In a toy quadcopter the battery slides into a tunnel and must not rattle there. This part takes up the slack.

- The tunnel is 11 mm high and the cell 9 mm, with 9.3 mm at its taped tail end, which stays outside the middle 28 mm of the tunnel once the cell is home.
- The tunnel's roof is 29 mm long. Between two openings it has a plain strip 10 mm wide along the middle, and this part goes there.
- The cell weighs 18 g, is soft-skinned, and is pushed in and pulled out by hand at every flight, along the strip.
- Cells vary a little in thickness and length.
- It is fitted by hand in a few seconds, without waiting for glue to dry.

The gap over the cell is 2 mm. I fill it with a self-adhesive foam strip 3 mm thick, which the cell squeezes by a third. That leaves spring in hand for a thinner cell. Moulded spring fingers would press on a few points of a soft pouch; foam spreads the force.

The strip is 9 mm wide, half a millimetre inside the roof's plain strip on each side, so no edge hangs into the openings. At 24 mm long it holds the cell over most of the tunnel and stays 2.5 mm back from both mouths, where an entering cell would catch its end. The corners are rounded to 1.5 mm, because square ones peel first.

The outline is flat and simple, so a steel-rule die cuts it from sheet with the adhesive already on.

CAD program (CadQuery, mm):

```python
"""Battery pad."""

import cadquery as cq

PAD_W, PAD_L, PAD_T, PAD_CORNER = 9, 24, 3, 1.5  # squeezed by a third by the cell

pad = (
    cq.Workplane("XY")
    .rect(PAD_W, PAD_L)
    .extrude(PAD_T)
    .edges("|Z")
    .fillet(PAD_CORNER)
)

result = pad
```
